On each of six arms of a spraying drone, a motor stands on a part that also closes the controller box below it, and 1,200 of these are wanted a year. Taking the rotor axis as datum and x along the arm, the box is 76 × 36 mm with a 60 × 30 mm opening and M3 threads at (±34, ±14), and at its x = −38 end the arm tube's clamp rises 8 mm above its top, while the motor's foot is 44 mm across with four M3 threads on a 12.5 mm radius, at 45° to the arm. The motor's leads go down into the box at x = −15 with a 14 × 5.5 mm plug, its corners rounded to 2.5 mm radius, already fitted, and the rotor pulls up with 52 N and twists with 1.5 N m in wet outdoor use.

Everything here is flat, so I cut it by laser from 2 mm 7075 sheet, with no bends and no second operation on the shape.

The outline follows the box, 75.6 × 36 mm, and swells to a 44 mm circle in the middle so that the motor's foot is supported all round. All eight screw holes are 3.4 mm.

The lead slot is 14.5 × 8 mm, set across the arm, so the fitted plug passes and the motor can be taken off without cutting wires. It is also the weak place. Half the lift acts there on a lever of 34 − 15 = 19 mm, and 36 − 14.5 = 21.5 mm of width remains: 26 × 19 / (21.5 × 2² / 6) = 34 MPa, far below the yield of 7075. At least 2.5 mm of metal stays between the slot and the nearest motor screws. There is a 12 mm hole in the centre.

The model, in CadQuery:

```python
"""Motor plate."""

import cadquery as cq

CLEAR = {3: 3.4, 4: 4.5, 5: 5.3}
SHEET = 2
BOX_L = 76
BOX_W = 36
BOX_CORNER = 3
LID_SCREWS = [(x, y) for x in (-34, 34) for y in (-14, 14)]
LID_BULGE_D, LID_HOLE_D = 44, 12
BASE_SCREW_R, LEAD_SLOT_R, LEAD_SLOT = 12.5, 15, (14.5, 8)  # the phase plug passes the slot

bulge = cq.Workplane("XY").circle(LID_BULGE_D / 2).extrude(SHEET)

plate = (
    cq.Workplane("XY")
    .rect(BOX_L - 0.4, BOX_W)
    .extrude(SHEET)
    .edges("|Z")
    .fillet(BOX_CORNER)
    .union(bulge)
    .edges("|Z")
    .edges(cq.selectors.BoxSelector((-LID_BULGE_D / 2, -BOX_W, -1), (LID_BULGE_D / 2, BOX_W, SHEET + 1)))
    .fillet(BOX_CORNER)
)

plate = (
    plate.faces(">Z")
    .workplane(origin=(0, 0, 0))
    .pushPoints(LID_SCREWS)
    .hole(CLEAR[3])
    .polarArray(BASE_SCREW_R, 45, 360, 4)
    .hole(CLEAR[3])
    .pushPoints([(0, 0)])
    .hole(LID_HOLE_D)
    .pushPoints([(-LEAD_SLOT_R, 0)])
    .slot2D(*LEAD_SLOT, angle=90)
    .cutThruAll()
)

result = plate
```
